A panel lifter hangs from a ring whose place must change with the load's centre of gravity. This part carries the ring and shifts it by 160 mm in steps of no more than 40 mm.

Measure from the ring's axis, plus toward the rear. The ring screws into a round boss, 29.8 mm in diameter, that will stand upright through the part and be welded in.

The part lies between two fixed plates 51 mm apart and is held by two horizontal M12 bolts, 128 mm apart. At the first setting the bolts lie at +32 and −96 mm; for the others the part moves rearward. A beam lies 42 mm below the bolts' axis.

Pull: 4.9 kN, outdoors. We build 150 a year.

A row of cross holes gives the steps. At a pitch of 32 mm the bolts' 128 mm are exactly four pitches, so both find a hole at all six settings. That takes ten holes of 12.5 mm, from +32 to −256 mm. The second runs through the boss.

I use 50 mm square S355 tube, which fits the 51 mm gap, sawn to 350 mm. At the last setting the ring overhangs the nearer bolt by 128 mm: 4.9 kN × 0.128 m = 627 N m. The section modulus is 9.5 cm³, so the stress is 66 MPa.

That bolt then carries 9.8 kN. On two walls of 4 mm it bears with 9,800 / (2 × 12 × 4) = 102 MPa.

A 30 mm hole through top and bottom takes the boss, so it can be welded at both walls. The cross holes are drilled afterwards, in a jig, to line up with it.

The part in FreeCAD (millimetres):

```python
"""Lift tube. x points to the rear and z up; the ring's axis is at x = 15, not at the origin."""

import FreeCAD as App
import Part
from FreeCAD import Vector

PIN_PLAY = 0.5  # of the bolts in their holes, with room for the coat
ARM = 50
LIFT_BACK = 72
LIFT_FRONT = -278
LIFT_PITCH = 32
LIFT_WALL, LIFT_R = 4, 8
LIFT_BOLT, LIFT_BOLTS, RING_Y = 12, (47, -81), 15
LIFT_HOLES = [LIFT_BOLTS[0] - LIFT_PITCH * k for k in range(10)]  # the second runs through the ring's boss
RING_BOSS = 30


def rounded_bar(width, height, radius, start, end, centre=0):
    """A solid bar along x with its long edges rounded."""
    bar = Part.makeBox(end - start, width, height, Vector(start, -width / 2, centre - height / 2))
    long_edges = [e for e in bar.Edges if e.BoundBox.XLength > (end - start) / 2]
    return bar.makeFillet(radius, long_edges)


def box_tube(width, height, wall, radius, start, end, centre=0):
    """A rectangular tube along x."""
    outer = rounded_bar(width, height, radius, start, end, centre)
    inner = rounded_bar(width - 2 * wall, height - 2 * wall, radius - wall, start, end, centre)
    return outer.cut(inner)


def rod(d, start, end):
    """A cylinder from one point to another."""
    way = end - start
    return Part.makeCylinder(d / 2, way.Length, start, way)


tube = box_tube(ARM, ARM, LIFT_WALL, LIFT_R, LIFT_FRONT, LIFT_BACK)
holes = [rod(LIFT_BOLT + PIN_PLAY, Vector(x, -ARM, 0), Vector(x, ARM, 0)) for x in LIFT_HOLES]
for hole in holes:
    tube = tube.cut(hole)
tube = tube.cut(rod(RING_BOSS, Vector(RING_Y, 0, -ARM), Vector(RING_Y, 0, ARM)))

result = tube
Part.show(result)
```
